At the top of a yielding robot gripper, a plate joins the robot's adapter to an air cylinder and to the cage around it. The adapter ends in a 61.9 mm round spigot with a 4 mm locating pin 23 mm off centre and M5 threads at ±16.25 mm both ways. Four M5 × 120 screws run from the cylinder's far end through its 94 mm body and this plate into those threads. Two 12 mm guide rods stand at ±37 mm on the long axis and must be held upright. Four posts, 22 × 18 mm with M6 threads in their ends, stand centred at ±39 and ±26 mm. The cylinder pushes with up to 480 N, and the gripper with its load, held level, brings nearly 30 N m. Indoor, dusty; 1,200 a year.

The posts' outer corners give the outline, 100 × 70 mm, with 6 mm corner radii.

Thickness follows from the long screws. With 94 mm of cylinder and 10 mm of thread in the adapter, two diameters, 16 mm remains for the plate. A recess 62 mm across and 2 mm deep centres it on the adapter, so it is 18 mm thick overall. A 4 mm hole at 23 mm takes the pin that clocks it.

The guide rods must stay square to the plate, so their holes are bored 11.97 mm, 10 mm deep, and the rods are pressed in. These blind bores start from the cylinder's side, the face that the posts also stand on.

The posts' M6 screws come from the adapter's side, their heads sunk 7 mm, which leaves 11 mm under them.

I mill it from a sawn block of 6061: it is light at the end of the arm and needs no tooling. It is tumbled and black anodised.

The model, in FreeCAD:

```python
"""Cage plate. Z runs from the robot's flange toward the gripper: the adapter's side lies at 165, the cylinder's at 183."""

import math

import FreeCAD as App
import Part
from FreeCAD import Vector

LEAD_IN = 0.6  # chamfer on seats and shaft ends
CLEAR = {3: 3.4, 4: 4.5, 5: 5.5, 6: 6.6, 8: 9, 10: 11, 12: 13.5, 16: 18}
COUNTERBORE = {4: 8, 5: 10, 6: 11, 8: 15, 10: 18, 12: 20, 16: 34}


def polar(radius, angle, about=(0, 0)):
    return about[0] + radius * math.cos(math.radians(angle)), about[1] + radius * math.sin(math.radians(angle))


def ring(count, circle, start=0, about=(0, 0)):
    return [polar(circle / 2, start + 360 * k / count, about) for k in range(count)]


def corners(du, dv, about=(0, 0)):
    return [(about[0] + a * du, about[1] + b * dv) for a, b in ((1, 1), (-1, 1), (-1, -1), (1, -1))]


def slab(u0, u1, v0, v1, r, start, end):
    """A plate with rounded upright edges."""
    box = Part.makeBox(u1 - u0, v1 - v0, end - start, Vector(u0, v0, start))
    upright = [e for e in box.Edges if e.BoundBox.ZLength > (end - start) / 2]
    return box.makeFillet(r, upright)


def spun(points):
    """The outline (radius, level) revolved about Z."""
    line = [Vector(r, 0, z) for r, z in points]
    face = Part.Face(Part.makePolygon(line + line[:1]))
    return face.revolve(Vector(0, 0, 0), Vector(0, 0, 1), 360)


def drill(uv, d, start, end):
    return Part.makeCylinder(d / 2, end - start, Vector(uv[0], uv[1], start))


CAGE_TOP = 165
CAGE_ROOF = 183
CAGE = (-50, 50, -35, 35, 6)
POST_AT = (39, 26)
CYLINDER_SEAT, CYLINDER_SEAT_DEPTH = 62, 2
CYLINDER_BOLTS, CYLINDER_BOLT = corners(16.25, 16.25), 5
ROOF_BOLTS, ROOF_BOLT, ROOF_BOLT_SUNK = corners(*POST_AT), 6, 7
GUIDE_RODS, GUIDE_ROD, GUIDE_ROD_SEAT, GUIDE_ROD_PRESS = ring(2, 74), 12, 10, 0.03  # two hardened rods, held at both ends
CAGE_PIN = (23, 0)


def make_cage_plate():
    plate = slab(*CAGE, CAGE_TOP, CAGE_ROOF)

    # faces and bores, then holes
    r, floor = CYLINDER_SEAT / 2, CAGE_TOP + CYLINDER_SEAT_DEPTH
    plate = plate.cut(spun([(0, floor), (r, floor), (r, CAGE_TOP + LEAD_IN), (r + LEAD_IN + 0.2, CAGE_TOP - 0.2), (0, CAGE_TOP - 0.2)]))

    # counterbores under the roof bolts' heads
    for p in ROOF_BOLTS:
        plate = plate.cut(drill(p, COUNTERBORE[ROOF_BOLT], CAGE_TOP - 1, CAGE_TOP + ROOF_BOLT_SUNK))

    # guide rod seats, bored from the roof
    for p in GUIDE_RODS:
        plate = plate.cut(drill(p, GUIDE_ROD - GUIDE_ROD_PRESS, CAGE_ROOF - GUIDE_ROD_SEAT, CAGE_ROOF + 1))

    # through holes
    for p in ROOF_BOLTS:
        plate = plate.cut(drill(p, CLEAR[ROOF_BOLT], CAGE_TOP - 1, CAGE_ROOF + 1))
    for p in CYLINDER_BOLTS:
        plate = plate.cut(drill(p, CLEAR[CYLINDER_BOLT], CAGE_TOP - 1, CAGE_ROOF + 1))
    plate = plate.cut(drill(CAGE_PIN, 4, CAGE_TOP - 1, CAGE_ROOF + 1))
    return plate.removeSplitter()


result = make_cage_plate()
Part.show(result)
```
